Two levelling rods keep a robot's tool horizontal. Each is a tube, 12 mm outside and 8 inside, one of drawn steel and one of carbon fibre, with a rod end at either end. This piece joins the tube to the rod end with the right-hand thread.

What it must do:
- Fit the rod end's M8 right-hand thread, 16 mm deep, and leave room for a 4 mm locknut.
- Let the rod's length be trimmed by some millimetres in place, by turning the rod; the opposite end is threaded left-hand.
- Carry 1,000 N, push and pull.
- Suit both tubes, whose bores vary by a tenth or so.
- Give a spanner a hold while the locknut is tightened.

Two per robot, so 240 a year, in a hall that is wiped down daily.

One turned piece in stainless 303 serves both tubes. It has a stud, a collar and a plug for bonding.

The plug is 7.7 mm in diameter and 30 long. The 0.15 mm of adhesive all round absorbs the scatter of the bores. Its shear stress is 1,000 / (π × 7.7 × 30) = 1.4 MPa, well within an epoxy's reach. The stud's relief, 6 mm across, sees 1,000 / 28 = 36 MPa.

The M8 stud is 20 mm long. With 12 mm screwed into the rod end, 8 mm remain: 4 for the locknut, 2.5 for the thread relief and 1.5 for shortening the rod. To lengthen it, up to 4 mm may be unscrewed, which leaves 8 mm engaged.

The collar matches the tube's 12 mm and butts against its end. Flats 10 mm apart take the spanner, both to turn the rod and to hold it against the locknut.

CAD program (CadQuery, mm):

```python
"""Rod insert RH. Its stud is cut right-hand; the insert at the rod's other end has the left-hand thread."""

import cadquery as cq

LEAD_IN = 0.5
G18, G14 = 9.73, 13.16  # ISO 228 pipe threads G1/8 and G1/4
RELIEF = {8: (6, 2.5), 12: (9.4, 3.5), G18: (8.2, 2), G14: (11, 3)}  # thread reliefs: diameter, width
ROD_D, ROD_ID = 12, 8
INSERT_STUD = 20
INSERT_COLLAR = 8
INSERT_L = 30
INSERT_FLATS = 10
INSERT_GLUE_GAP = 0.15  # outlasts the bore tolerance of drawn tube


def half_section(points):
    """The section of a turned piece, from its (diameter, z) corners."""
    return cq.Workplane("XZ").polyline([(d / 2, z) for d, z in points]).close()


def stud(d, shoulder, tip):
    """An outside thread, from its relief at the shoulder to its chamfered tip."""
    sign = 1 if tip > shoulder else -1
    root, width = RELIEF[d]
    edge = round((d - root) / 2, 1)
    return [(root, shoulder), (root, shoulder + sign * width), (d, shoulder + sign * width), (d, tip - sign * edge), (d - 2 * edge, tip)]


def on_axis(points):
    return [(0, points[0][1]), *points, (0, points[-1][1])]


def insert_profile():
    d, end = ROD_ID - 2 * INSERT_GLUE_GAP, INSERT_COLLAR + INSERT_L
    return [(d - 2 * LEAD_IN, end), (d, end - LEAD_IN), (d, INSERT_COLLAR), (ROD_D, INSERT_COLLAR), (ROD_D, 0), *stud(8, 0, -INSERT_STUD)]


def spanner_flats(across, start, length):
    return (
        cq.Workplane("XY", origin=(0, 0, start))
        .pushPoints([(0, side * across) for side in (-1, 1)])
        .box(2 * across, across, length, centered=(True, True, False))
    )


result = (
    half_section(on_axis(insert_profile()))
    .revolve(360, (0, 0, 0), (0, 1, 0))
    .cut(spanner_flats(INSERT_FLATS, 0, INSERT_COLLAR - 2))
)
```
